A six-pole servo motor's rotor core is made of three equal packs in a row on one shaft. Design the pack.

- It turns in a stator of 72 mm bore with 36 slots, at up to 2,150 rpm.
- The shaft is 36 mm across. One straight key, 10 mm wide, reaches 21 mm from the axis and engages all three packs.
- Each pack is 54 mm long and carries six flat magnets of 53.5 x 26.5 x 6 mm, 63.5 g each.
- Each pack must lead the next by 3.33°, to cancel cogging. All three packs are to be the same part.
- Its share of the peak torque is 29 N m.
- The field in it changes as it passes the slots, so losses matter.
- 1,200 packs are needed a year.

Changing fields call for thin insulated sheets, and 1,200 packs of about a hundred sheets each pay for a stamping die. The sheets are 0.5 mm M400-50A, lined up by their keyways and bonded by their own varnish.

The outside is 70.6 mm across the poles, a 0.7 mm air gap. Each pole is crowned, so the gap widens by 1 mm between poles.

The magnets lie in closed pockets of 6.15 x 26.8 mm. At full speed each pulls outward with 89 N against the pocket's outer face. Bridges of about 1.5 mm hold the pole there; thicker ones would let more flux leak past the magnets.

Three keyways, 10.1 mm wide, replace three different sheets. They stand at -3.33°, 120° and 243.33°. North and south poles alternate, so like poles repeat every 120°, and turning the pack to the next keyway shifts its poles by exactly 3.33° against the key. About 3 mm of steel stays between a keyway and the magnet pocket over it.

The part in FreeCAD (millimetres):

```python
"""Rotor lamination pack."""

import math
import FreeCAD as App
import Part
from FreeCAD import Vector

LEAD_IN = 0.5
STACK_L = 162
STATOR_BORE = 72
SLOTS = 36
MOTOR_POLES = 6
SLOT_ANGLE, POLE_ANGLE = 360 / SLOTS, 360 / MOTOR_POLES
AIR_GAP, CROWN = 0.7, 1  # each pole is crowned: between the poles the gap is wider by so much
ROTOR_D = STATOR_BORE - 2 * AIR_GAP
MAGNET, MAGNET_R, MAGNET_ROWS = (6, 26.5, 53.5), 27.6, 3
ROW_L, SKEW = STACK_L / MAGNET_ROWS, SLOT_ANGLE / MAGNET_ROWS  # each row leads the next by a third of a slot, which cancels cogging
POCKET_PLAY, POCKET_CORNER = (0.15, 0.3), 0.8
CORE_D, CORE_PLAY, CORE_KEY_PLAY = 36, 0.05, 0.1
CORE_KEY = (10, 8, 110)


def polar(r, angle):
    return Vector(r * math.cos(math.radians(angle)), r * math.sin(math.radians(angle)), 0)


def fillet_upright(shape, radius):
    return shape.makeFillet(radius, [e for e in shape.Edges if e.BoundBox.ZLength > ROW_L / 2])


def rounded_bar(x, length, width, corner, angle):
    bar = fillet_upright(Part.makeBox(length, width, ROW_L, Vector(x, -width / 2, 0)), corner)
    return bar.rotated(Vector(0, 0, 0), Vector(0, 0, 1), angle)


POCKET = (MAGNET[0] + POCKET_PLAY[0], MAGNET[1] + POCKET_PLAY[1])
POCKET_R = MAGNET_R - POCKET_PLAY[0] / 2  # the magnets bear on the pockets' outer faces
PACK_KEYWAY = (CORE_D / 2 + 3.3, CORE_KEY[0] + CORE_KEY_PLAY)  # to, wide
KEYWAY_ANGLES = [360 * row / MAGNET_ROWS + (row - 1) * SKEW for row in range(MAGNET_ROWS)]  # each row of sheets takes the key in another one

crown, dip = ROTOR_D / 2, ROTOR_D / 2 - CROWN
arcs = []
for pole in (i * POLE_ANGLE for i in range(MOTOR_POLES)):
    arcs.append(Part.Arc(polar(dip, pole - POLE_ANGLE / 2), polar(crown, pole), polar(dip, pole + POLE_ANGLE / 2)).toShape())
pack = Part.Face(Part.Wire(arcs)).extrude(Vector(0, 0, ROW_L))
pack = fillet_upright(pack, 2)

pack = pack.cut(Part.makeCylinder((CORE_D + CORE_PLAY) / 2, ROW_L))
for angle in KEYWAY_ANGLES:
    pack = pack.cut(rounded_bar(0, *PACK_KEYWAY, LEAD_IN, angle))
for i in range(MOTOR_POLES):
    pack = pack.cut(rounded_bar(POCKET_R - POCKET[0] / 2, *POCKET, POCKET_CORNER, i * POLE_ANGLE))

result = pack
Part.show(result)
```
